The wheel is the body of a toy robot's drum. It turns freely on top of a beam, carries a soft belt round its outside and has the drum's head just above it.

Datum: the axis, with z = 0 at the belt's mid-height.
- Belt: inner radius 21.8 mm, 20 mm wide, with 20 windows, each 3 mm round the belt and 5 mm high, at mid-height. It must not slip round.
- Axle: a cross, 6.8 mm over arms 2.4 mm thick, pressed in by hand from below. A round collar on it, 6.8 mm wide, comes to rest at z = -2.8.
- Beam: its top lies at z = -14.3, with a 7.9 mm hole mouth round the axle.
- Drum head: pressed on the same axle, and clear of the rim. Its hub ends at z = 11.0.
- A blocked arm presses on the head with 7 N, up to 17 mm off the axis.

Two go in each kit, 40,000 a year.

ABS is stiff and moulds cleanly in two halves that part through the middle of the wheel, where the lugs are.

The rim has a radius of 21.8 mm and a 1.4 mm wall. Twenty lugs, 2.6 x 4.6 mm and 0.7 mm high, enter the belt's windows with 0.2 mm round them and stop it slipping.

A 1.6 mm web joins rim to hub. Four ribs, 1.4 mm thick and reaching 6.2 mm above and below mid-height, brace the web, to keep the rim square to the hub when a child pushes the belt on or grips the drum. The off-centre push on the head makes 7 x 17 = 119 N mm of tilt, but this goes through the axle and the hub into the beam, and does not load the web.

The hub reaches down to z = -14.1, just above the beam. Its foot is about 10.5 mm across, wider than the hole's mouth, so it runs on the beam's face. Inside, a wider bore lets the axle's collar pass up to its seat at z = -2.8.

The hub's top, at z = 10.9, is slit into four fingers 4.2 mm long. They pinch the axle by 0.08 mm, enough to hold and still let a child pull it out.

CAD program (build123d, mm):

```python
"""Wheel. Lugs on its middle enter the belt's windows."""

import math
from build123d import *

PITCH = 10  # from hole to hole, and the section of every rod
HALF = PITCH / 2
BORE = 7  # in the middle of a hole
TUBE = 9.4
DRAFT, CORE_DRAFT = 0.6, 1  # of walls, and of holes, pegs and pockets
PLAY = 0.2
TIGHT = 0.02  # of pegs and fixed pins, which hold by friction and come apart by hand: their moulds are tuned to 0.01, not the usual 0.1
PINCH, PINCH_L, SLIP = 0.08, 1.5, 0.02  # the fingers of a slit hub pinch an axle at their tips; the rest of the bore only drives it
FINGER = 4.2
LEAD_IN = 0.3
CROSS, CROSS_ARM = 6.8, 2.4  # section of the axles
WHEEL_R, WHEEL_WALL, WHEEL_HUB_D, WHEEL_HUB = 21.8, 1.4, 11, (14.1, 10.9)  # the hub reaches so far below and above the middle
WHEEL_SEAT = 2.8  # below the middle, for the axle's collar
BELT_W = 20
BELT_RIBS = 20
BELT_WINDOW = (3, 5)
X = Vector(1, 0, 0)
Z = Vector(0, 0, 1)
SLOPE = math.tan(math.radians(DRAFT))


def downward(z):
    """A sketch plane at z that extrudes toward -z, with x kept and y reversed."""
    return Plane((0, 0, z), x_dir=X, z_dir=-Z)


def turned(*outline):
    """A solid of revolution about z, from its (r, z) outline."""
    with BuildPart() as body:
        with BuildSketch(Plane.XZ):
            Polygon(*outline, align=None)
        revolve(axis=Axis.Z)
    return body.part


def drafted(x0, x1, y0, y1, z0, z1, radius=0, draft=DRAFT):
    """A block that has these sides at z0 and narrows by the draft toward z1."""
    with BuildPart() as block:
        with BuildSketch(Plane(((x0 + x1) / 2, (y0 + y1) / 2, z0), x_dir=X, z_dir=Z * (z1 - z0))):
            if radius:
                RectangleRounded(abs(x1 - x0), abs(y1 - y0), radius)
            else:
                Rectangle(abs(x1 - x0), abs(y1 - y0))
        extrude(amount=abs(z1 - z0), taper=draft)
    return block.part


def post(diameter, z0, z1, draft=DRAFT):
    """A round boss that narrows by the draft from z0 toward z1."""
    return turned((0, z0), (diameter / 2, z0), (diameter / 2 - abs(z1 - z0) * math.tan(math.radians(draft)), z1), (0, z1))


def both_ways(half):
    """A shape above z = 0 together with its mirror image below."""
    return [half, half.mirror(Plane.XY)]


def crossed_plates(*outline):
    """Two plates that cross on z, from the (half thickness, z) outline of each."""
    with BuildPart() as plates:
        for plane in (Plane.XZ, Plane.YZ):
            with BuildSketch(plane):
                Polygon(*outline, *[(-half, z) for half, z in outline[::-1]], align=None)
            extrude(amount=HALF, both=True)
    return plates.part


def cross_bore(length, fingers=0, draft=DRAFT / 2):
    """A bore for an axle, up from z = 0, which grips only at that end. Its slits part the hub there into four fingers so long; without them it is a blind socket."""
    pad, slip, reach = (CROSS_ARM - (PINCH if fingers else TIGHT)) / 2, (CROSS_ARM + SLIP) / 2, (CROSS + PLAY) / 2
    grow, mouth = (length - PINCH_L) * math.tan(math.radians(draft)), length - LEAD_IN
    tips = [(pad + LEAD_IN, 0), (pad, LEAD_IN)] if fingers else [(pad, 0)]
    slits = [(HALF, 0), (HALF, fingers), (reach, fingers)] if fingers else [(reach, 0)]
    with BuildPart() as hole:
        add(crossed_plates(*tips, (pad, PINCH_L), (slip, PINCH_L + 0.5), (slip + grow, mouth), (slip + grow + LEAD_IN, length)))
        add(turned((0, 0), *slits, (reach + grow, length), (0, length)), mode=Mode.INTERSECT)
    return hole.part


rim, inner, lean, web = BELT_W / 2, WHEEL_R - WHEEL_WALL, BELT_W / 2 * SLOPE, 0.8
with BuildPart() as wheel:
    add(turned((0, web), (inner, web), (inner + lean, rim), (WHEEL_R - lean, rim), (WHEEL_R, 0), (WHEEL_R - lean, -rim), (inner + lean, -rim), (inner, -web), (0, -web)))
    add([post(TUBE, 0, WHEEL_HUB[1]), post(WHEEL_HUB_D, 0, -WHEEL_HUB[0], CORE_DRAFT)])
    with PolarLocations(0, 4):
        add(both_ways(drafted(4, inner + 0.6, -0.7, 0.7, 0, WHEEL_HUB[1] - FINGER - 0.5)))
    with PolarLocations(WHEEL_R, BELT_RIBS):
        add(both_ways(drafted(-0.6, 0.7, PLAY - BELT_WINDOW[0] / 2, BELT_WINDOW[0] / 2 - PLAY, 0, BELT_WINDOW[1] / 2 - PLAY)))
    add(post(BORE + 1.2, -WHEEL_HUB[0], -WHEEL_SEAT, CORE_DRAFT), mode=Mode.SUBTRACT)
    with Locations(downward(WHEEL_HUB[1]).location):
        add(cross_bore(WHEEL_HUB[1] + WHEEL_SEAT, FINGER, DRAFT), mode=Mode.SUBTRACT)

result = wheel.part
```
